A computer sits face up in a closed box, and its processor makes 10 W. Please carry that heat down to the aluminium floor; your piece and its pad together may take 3 K/W.

Heights are from the floor's top face. The processor is 16 x 16 mm with its top at 27.0. On it goes a soft pad of 6 W/m K, 2 mm thick, to be pressed to 1.5. The floor has two 4.5 mm holes, 16 mm apart, on a line 40 mm from the processor's centre. On the way up you pass a window in a tray at 15 to 17; it is centred over those holes, 30 mm across your path and 14 mm along it. The circuit board's top is at 24.6, and its edge is 30.5 mm from the processor's centre. Beside the processor, measured from its centre across your path, an aerial socket starts at 18 mm on one side and a pin header at 22 mm on the other. Four a year.

The pad alone takes 1.5 mm / (6 × 256 mm²) = 1.0 K/W, which leaves 2.0 for the metal. The heat's way is about 78 mm, along an arm and down a leg. In 6061, a section of 12 x 28 mm gives 0.078 / (167 × 336e-6) = 1.4 K/W, so 2.4 in all.

That section also fits: 28 x 12 mm leaves 1 mm all round in the tray's window, and 4 mm to the aerial socket.

The arm runs with its underside at 32.5 mm, almost 8 mm over the board, and steps down to 28.5 mm only above the processor. That face presses the pad to 1.5 mm. Inner corners have 5.5 mm radii.

The whole profile is milled from one side of a 28 mm thick block, so no joint interrupts the heat. Two M4 threads, 8.5 mm deep in the foot, pull it down on the floor, with thermal paste between.

The part in build123d (millimetres):

```python
"""Heat bridge: x is up from the floor's top face, y runs toward the processor; the origin is the middle of the foot."""

from dataclasses import dataclass
from build123d import *

PLUS_X = (1, 0, 0)
BELOW = (Align.CENTER, Align.CENTER, Align.MAX)
PITCH = {2: 0.4, 2.5: 0.45, 3: 0.5, 4: 0.7}  # ISO metric coarse
RUN_OUT = 3  # pitches of core hole under a blind thread


@dataclass(frozen=True)
class Holes:
    """Like holes: their mouths, the way the drill goes, diameter and depth; "plain", "tap" or "ream"; a counterbore or countersink."""

    at: list
    way: tuple
    d: float
    depth: float
    kind: str = "plain"
    through: bool = True
    counterbore: tuple = None
    countersink: float = None

    def places(self, lift=0):
        return [Plane(Vector(p) - Vector(self.way) * lift, z_dir=-Vector(self.way)).location for p in self.at]


def tapped(at, way, m, depth, through=False):
    return Holes(at, way, m, depth, "tap", through)


def cut(*sets):
    """Takes the holes out of the part being built."""
    for h in sets:
        with Locations(*h.places()):
            if h.kind == "tap" and not h.through:
                Cylinder((h.d - PITCH[h.d]) / 2, h.depth + RUN_OUT * PITCH[h.d], align=BELOW, mode=Mode.SUBTRACT)
            Cylinder(h.d / 2, h.depth, align=BELOW, mode=Mode.SUBTRACT)
            if h.counterbore:
                Cylinder(h.counterbore[0] / 2, h.counterbore[1], align=BELOW, mode=Mode.SUBTRACT)
            if h.countersink:
                Cone(h.d / 2, h.countersink / 2, (h.countersink - h.d) / 2, align=BELOW, mode=Mode.SUBTRACT)


TRAY_RISE = 15
STANDOFF_L = 8
BOARD_T = 1.6
PROCESSOR = (16, 16, 2.4)
GAP_PAD_FITTED = 1.5
BRIDGE_W = 28
BRIDGE_T = 12
BRIDGE_REACH = 40
BRIDGE_STEP = 4
BRIDGE_FILLET = 5.5
BRIDGE_CORNER = 2
BRIDGE_SCREW = 8
BRIDGE_FACE = TRAY_RISE + STANDOFF_L + BOARD_T + PROCESSOR[2] + GAP_PAD_FITTED
BRIDGE_FLOOR_HOLES = tapped([(0, 0, s * BRIDGE_SCREW) for s in (-1, 1)], PLUS_X, 4, 8.5)


def nearest(shapes, *points):
    return [shapes.sort_by_distance(p)[0] for p in points]


def bridge_outline():
    """A leg, and an arm that steps down to the processor."""
    under, side, near, far = BRIDGE_FACE + BRIDGE_STEP, BRIDGE_T / 2, BRIDGE_REACH - PROCESSOR[1] / 2, BRIDGE_REACH + PROCESSOR[1] / 2
    top, throat = [(under + BRIDGE_T, -side), (under + BRIDGE_T, far)], [(under, near - BRIDGE_STEP), (under, side)]
    with BuildSketch() as outline:
        Polygon((0, -side), *top, (BRIDGE_FACE, far), (BRIDGE_FACE, near), *throat, (0, side), align=None)
        fillet(nearest(outline.vertices(), *throat), BRIDGE_FILLET)
        fillet(nearest(outline.vertices(), *top), BRIDGE_CORNER)
    return outline.sketch


with BuildPart() as bridge:
    extrude(bridge_outline(), amount=BRIDGE_W / 2, both=True)
    cut(BRIDGE_FLOOR_HOLES)

result = bridge.part
```
